Each landing leg of a drone is screwed under a floor of 2 mm phenolic laminate. The floor alone is too weak for a hard landing, and needs reinforcing from inside. Datum: the centre of the leg's four screws, on the floor's upper face.

- Screws: M3 × 10, at x, y = ±13, with their heads inside. They need at least 5 mm of thread in the leg's socket below.
- Load: 88 N up at a skid 89 mm outboard, which bends the floor with 7.9 N m.
- Two posts, 7 mm across, stand on the floor at (34.2, 3) and (−12.8, −34). The layout is mirrored at other legs, and one piece should fit all.
- Number needed: 320 a year.

Take half of the 7.9 N m on each side of the socket. Along a row of screws, a 60 mm disc is 54 mm wide, less two holes of 3.4 mm: 47 mm. Bare floor would see 3.95 N m / (47 × 2²/6) = 126 MPa, more than the 100 MPa or so that phenolic laminate bears. Doubling the thickness to 4 mm brings it down to about 31 MPa.

So the doubler is a 2 mm disc of the same laminate, bonded to the floor. Equal materials strain alike, which is kind to the bond. It is routed from sheet.

At 60 mm across it spreads the moment well past the screws and still clears the nearer post by 0.8 mm. A disc with a square hole pattern has no hand, so it fits every leg. The screws keep 6 mm of thread below. A 16 mm hole is cut in the middle.

The model, in build123d:

```python
"""Leg doubler."""

from build123d import *

PLATE = 2  # the doubler's thickness, the same as the floor's
CLEAR = {2: 2.4, 2.5: 2.9, 3: 3.4, 4: 4.5, 5: 5.5}
LEG_SCREW = 13
DOUBLER_D, DOUBLER_HOLE = 60, 16  # bonded inside the floor over each socket, to spread a landing's moment
CUT = Mode.SUBTRACT
UP = (0, 0, 1)
ON = (Align.CENTER, Align.CENTER, Align.MIN)


def facing(at, way):
    """A place whose z axis points along way."""
    return Plane(at, z_dir=way).location


def rods(d, spots, way, length, mode=Mode.ADD):
    with Locations(*[facing(at, way) for at in spots]):
        Cylinder(d / 2, length, align=ON, mode=mode)


def holes(d, spots, way, depth):
    rods(d, spots, way, depth, CUT)


def at_z(spots, z):
    return [(x, y, z) for x, y in spots]


LEG_HOLES = [(x, y) for x in (-LEG_SCREW, LEG_SCREW) for y in (-LEG_SCREW, LEG_SCREW)]

with BuildPart() as doubler:
    Cylinder(DOUBLER_D / 2, PLATE, align=ON)
    holes(DOUBLER_HOLE, [(0, 0, 0)], UP, PLATE)
    holes(CLEAR[3], at_z(LEG_HOLES, 0), UP, PLATE)

result = doubler.part
```
